This is the floor and rear of a mower's electrics box, open to spray and shaking. Take x from the box's centre, y back from its front wall's outer face and z up from its underside. The front wall is 1.5 mm thick, the sides' inner faces are at x = ±266.5 and their rear edges at y = 177, 138 high. On the floor stand two motor controllers (M5 at x = ±222, y = 42 and 142) and four switching units (M5 pairs 36 apart, centred on x = ±32 and ±96, y = 38). A strap with M6 screws at x = ±168, y = 123 holds two 3.7 kg batteries. Four 22 mm panel devices face rearward at z = 83, x = 190, -167, -204 and -241. The lid's M5 screws enter at x = ±242, z = 126. We make 400 boxes a year.

Floor and rear wall are one sheet with a single fold, so the low rear corner, where water collects, has no seam. It is DC01, 1.52 mm thick, laser-cut with all its holes, then bent and welded between the sides. The fold also stiffens the floor behind the batteries.

The sheet is 533 mm wide to fit between the sides. Its rear wall is 136 mm high and stops 2 mm below their edge, so it can't hold the lid up.

Controllers and switching units have their own threads, so the floor only needs 5.5 mm holes for screws from below. Strap and lid need threads in the sheet, and 1.52 mm holds barely two turns. Their holes are therefore 8.7 and 6.4 mm, for press-in nuts. The panel devices get 22.3 mm holes. Six drains of 6 mm let out what gets in: four near the corners and two at the front.

The part in FreeCAD (millimetres):

```python
"""Box tray. Floor and rear wall. y and z count from the mower's origin: the front wall's outer face is at y = 366, the box's underside at z = 262"""

import math
import FreeCAD as App
import Part
from FreeCAD import Vector

SIDES = (1, -1)  # left, right
THIN = 1.52
CLEAR = {3: 3.4, 4: 4.5, 5: 5.5, 6: 6.6, 8: 9, 12: 13.5, 20: 22}  # holes for screws
WALL_REAR = 366
BOX_X = 268
BOX_FRONT = WALL_REAR
BOX_REAR = 543
BOX_BOTTOM = 262
BOX_EAVE = 400
BOX_WALL = BOX_FRONT + THIN
LID_SCREWS = [(242, 388), (-242, 388)]  # x, z
DRAIN_D, DRAINS = 6, [(s * x, y) for x, y in ((255, 378), (255, 532), (64, 375)) for s in SIDES]
CLINCH = {5: (6.4, 8.7, 2), 6: (8.7, 11, 4)}  # shank, body, height of self-clinching nuts
BATTERY_Y = 489
STRAP_SCREW = 168
CONTROLLER_AT = (222, 458)
CONTROLLER_HOLES = 100
UNIT_PITCH, UNIT_Y, UNIT_HOLES = 64, 404, 36
UNITS = [(k * UNIT_PITCH, UNIT_Y) for k in (-1.5, -0.5, 0.5, 1.5)]
PANEL = [(x, 345) for x in (190, -204, -241, -167)]  # x, z; 22 mm panel holes


def polar(r, angle, centre=(0, 0)):
    return centre[0] + r * math.cos(math.radians(angle)), centre[1] + r * math.sin(math.radians(angle))


def folded(x, t):
    """Section at x of the floor and rear wall, a sheet of thickness t, bent with inside radius t."""
    bend = (BOX_REAR - 2 * t, BOX_BOTTOM + 2 * t)
    top = BOX_EAVE - 2

    def point(y, z):
        return Vector(x, y, z)

    def arc(r, *angles):
        return Part.Arc(*[point(*polar(r, angle, bend)) for angle in angles]).toShape()

    return Part.Face(Part.Wire([
        Part.makeLine(point(BOX_REAR, top), point(BOX_REAR, bend[1])),
        arc(2 * t, 0, -45, -90),
        Part.makeLine(point(bend[0], BOX_BOTTOM), point(BOX_WALL, BOX_BOTTOM)),
        Part.makeLine(point(BOX_WALL, BOX_BOTTOM), point(BOX_WALL, BOX_BOTTOM + t)),
        Part.makeLine(point(BOX_WALL, BOX_BOTTOM + t), point(bend[0], BOX_BOTTOM + t)),
        arc(t, -90, -45, 0),
        Part.makeLine(point(BOX_REAR - t, bend[1]), point(BOX_REAR - t, top)),
        Part.makeLine(point(BOX_REAR - t, top), point(BOX_REAR, top)),
    ]))


def floor_holes(places, d):
    """Drills for the floor, at x and y."""
    return [Part.makeCylinder(d / 2, 3 * THIN, Vector(x, y, BOX_BOTTOM - THIN)) for x, y in places]


def rear_holes(places, d):
    """Drills for the rear wall, at x and z."""
    return [Part.makeCylinder(d / 2, 3 * THIN, Vector(x, BOX_REAR + THIN, z), Vector(0, -1, 0)) for x, z in places]


CONTROLLER_SCREWS = [(s * CONTROLLER_AT[0], CONTROLLER_AT[1] + k * CONTROLLER_HOLES / 2) for s in SIDES for k in SIDES]
UNIT_SCREWS = [(x + k * UNIT_HOLES / 2, y) for x, y in UNITS for k in SIDES]

tray = folded(-(BOX_X - THIN), THIN).extrude(Vector(2 * (BOX_X - THIN), 0, 0))
drills = floor_holes(CONTROLLER_SCREWS + UNIT_SCREWS, CLEAR[5])
drills += floor_holes([(s * STRAP_SCREW, BATTERY_Y) for s in SIDES], CLINCH[6][0])
drills += floor_holes(DRAINS, DRAIN_D)
drills += rear_holes(LID_SCREWS, CLINCH[5][0])
drills += rear_holes(PANEL, 22.3)
tray = tray.cut(drills)

result = tray
Part.show(result)
```
